Each elbow joint of our robot arm has a white PC-ABS end cap with a round service opening in its top. Please design the coloured cover that closes this opening for good looks and keeps water jets out.

The cap offers a flat round bed, Ø63.1 and 0.9 mm deep, measured from its top face. The opening lies in the middle of the bed. It is Ø31.5 at the bed's floor and narrows slightly below. The cover may stand up to 0.5 mm above the cap and may dip up to 2 mm into the opening. People will touch and bump it; otherwise it carries no load. Service staff will rarely lift it. Plan for 800 a year.

The cover needs an even surface, a watertight edge and a lasting colour, so I mould it in blue PC-ABS. It then expands with the cap, takes the same adhesive and needs no paint.

It is a Ø62.7 disc, 1.1 mm thick, which leaves 0.2 mm all round in the bed. Each of the two moulded diameters can be out by about 0.15 mm, so the largest Ø63 disc would be 0.2 mm too wide for the smallest bed and would not lie flat. Ø62.7 leaves at least 0.05 mm all round even then. The broad flat ring outside the opening is the bonding face: it holds the disc and seals it without screws or a gasket. I stick it down with a ring of double-sided acrylic tape, 0.15 mm thick, because a hard-setting adhesive would not let service staff lift the disc. On its tape the disc stands 0.35 mm proud. The disc's thickness and the bed's depth can each be out by about 0.05 mm, so the worst pair stands 0.45 mm proud; with a 1.2 mm disc it would be 0.55 mm, over the 0.5 mm allowed. To lift it, they warm the disc and prise it up at the rim with a thin blade; it goes back on a clean bed with new tape, or is replaced if the blade has marked it.

The middle, about Ø28, is dished 0.7 mm into the opening. This step stiffens the part of the disc that has no bed under it. The dish keeps the same wall as the ring, so the moulding cools evenly and shows no sink marks. The rim has a slight draft, and the gate is at the edge, away from the visible face; its stub is trimmed flush, so that it does not catch in the bed.

The model, in CadQuery:

```python
"""Medium cap disc. z = 0 is the underside of its flat ring, at the bed's floor, 0.9 mm under the cap's top face; z runs outward."""

import cadquery as cq

disc = 63
DISC_THICK = 1.1
DISC_PLAY = 0.3  # off the disc's nominal diameter, so that the largest moulding still enters the smallest bed


def disc_profile(disc):
    """A flat ring round a dished middle, which lies in the cap's service opening."""
    r, dish = (disc - DISC_PLAY) / 2, disc / 4 - 2
    return [(0, -0.7), (dish, -0.7), (dish + 0.7, 0), (r, 0), (r - 0.04, DISC_THICK), (dish + 0.4, DISC_THICK), (dish - 0.6, DISC_THICK - 0.7),
            (0, DISC_THICK - 0.7)]


result = cq.Workplane("XZ").polyline(disc_profile(disc)).close().revolve(360, (0, 0), (0, 1))
```
